Needed at 50,000 a year, this screw turns a hand's pull into the thrust that drives a rivet pin out of a motorcycle chain. Measured from the face under its head, it runs in an M10 x 1.5 thread that begins 2 mm down behind a 10.5 mm counterbore and is full to 39.5 mm, and 39 mm down it must seat and hold a renewable push pin by its collar, 7 mm across flats, and its M5 stud, which is 7 mm long with a plain 4.4 mm neck, 1.2 mm long, filleted at the root. A 5.5 mm bar slides crosswise through the head to turn it and must be stopped by ears 7.4 mm across; the torque reaches 12.8 N m and the thrust 10.6 kN, with greasy hands and damp storage.

The seat for the pin is the most heavily loaded face. The collar bears on about 17 mm² around the socket's mouth, so 10.6 kN gives some 620 MPa. Boron steel 23MnB4, hardened and tempered to class 10.9, yields at about 940 MPa.

The head is 13 mm across and 11.5 mm high. It takes about 2.7 diameters of wire, so it is cold headed in two blows before the thread is rolled. Its 6 mm cross hole lets the bar slide but stops the ears, and leaves 3.5 mm of metal on each side.

Rolling leaves a 2 mm plain neck under the head, which sits in the counterbore. The tip is faced square and tapped M5, with full thread to 7.5 mm deep and a drill depth of 11 mm. A 5.4 mm mouth clears the stud's neck and fillet, so the collar seats first. All drilling comes before hardening, and the screw is then blackened.

The model, in CadQuery:

```python
"""Push screw."""

from math import radians, sqrt, tan
import cadquery as cq

SCREW_D, SCREW_PITCH = 10, 1.5
SCREW_LENGTH = 39
HEAD_D, HEAD_HEIGHT, HEAD_CROWN = 13, 11.5, 0.5
HEAD_TOP_R, HEAD_UNDER_R = 0.8, 0.3
CROSS_D, CROSS_Z = 6, 5.5
SOCKET_THREAD, SOCKET_DEPTH = 7.5, 11  # full thread and tap drill for the stud of the push pin
SOCKET_MOUTH, MOUTH_DEPTH = 5.4, 1.6  # clears the neck of the stud
NECK, NECK_R = 2, 0.5  # plain shank and fillet under the head
TIP_CHAMFER = 1
STUD_D = 5
STUD_PITCH = 0.8
DRILL_POINT = 118
TAP_LEAD = 2  # pitches that a bottoming tap goes past the full thread
ALLOWANCE = 0.08  # off the pitch diameter of a rolled thread, for class 6g
STUD_CORE = STUD_D - STUD_PITCH  # tap drill
SCREW_BLANK = SCREW_D - 0.65 * SCREW_PITCH - ALLOWANCE  # before rolling
SOCKET_TAP = SOCKET_THREAD + TAP_LEAD * STUD_PITCH


def point_length(d, angle=DRILL_POINT):
    return d / 2 / tan(radians(angle / 2))


def screw_section():
    """Crowned head, neck and thread; the face under the head is at z = 0."""
    tip = -SCREW_LENGTH
    crown_r = ((HEAD_D / 2) ** 2 + HEAD_CROWN**2) / (2 * HEAD_CROWN)
    crown_mid = (HEAD_D / 4, HEAD_HEIGHT - crown_r + sqrt(crown_r**2 - (HEAD_D / 4) ** 2))
    return (
        cq.Sketch()
        .arc((0, HEAD_HEIGHT), crown_mid, (HEAD_D / 2, HEAD_HEIGHT - HEAD_CROWN))
        .segment((HEAD_D / 2, 0))
        .segment((SCREW_BLANK / 2, 0))
        .segment((SCREW_BLANK / 2, -NECK))
        .segment((SCREW_D / 2, -NECK))
        .segment((SCREW_D / 2, tip + TIP_CHAMFER))
        .segment((SCREW_D / 2 - TIP_CHAMFER, tip))
        .segment((0, tip))
        .close()
        .assemble()
        .vertices(cq.selectors.NearestToPointSelector((HEAD_D / 2, HEAD_HEIGHT, 0)))
        .fillet(HEAD_TOP_R)
        .reset()
        .vertices(cq.selectors.NearestToPointSelector((HEAD_D / 2, 0, 0)))
        .fillet(HEAD_UNDER_R)
        .reset()
        .vertices(cq.selectors.NearestToPointSelector((SCREW_BLANK / 2, 0, 0)))
        .fillet(NECK_R)
        .reset()
    )


screw = cq.Workplane("XZ").placeSketch(screw_section()).revolve(360, (0, 0, 0), (0, 1, 0))

# Cross hole for the T-bar
cross_hole = cq.Workplane("XZ", origin=(0, 0, CROSS_Z)).circle(CROSS_D / 2).extrude(HEAD_D, both=True)

# Socket for the push pin: counterbore, M5 thread and tap drill
socket = (
    cq.Workplane("XZ", origin=(0, 0, -SCREW_LENGTH))
    .polyline([
        (0, 0),
        (SOCKET_MOUTH / 2, 0),
        (SOCKET_MOUTH / 2, MOUTH_DEPTH),
        (STUD_D / 2, MOUTH_DEPTH + point_length(SOCKET_MOUTH - STUD_D)),
        (STUD_D / 2, SOCKET_TAP),
        (STUD_CORE / 2, SOCKET_TAP),
        (STUD_CORE / 2, SOCKET_DEPTH),
        (0, SOCKET_DEPTH + point_length(STUD_CORE)),
    ])
    .close()
    .revolve(360, (0, 0, 0), (0, 1, 0))
)

result = screw.cut(cross_hole).cut(socket)
```
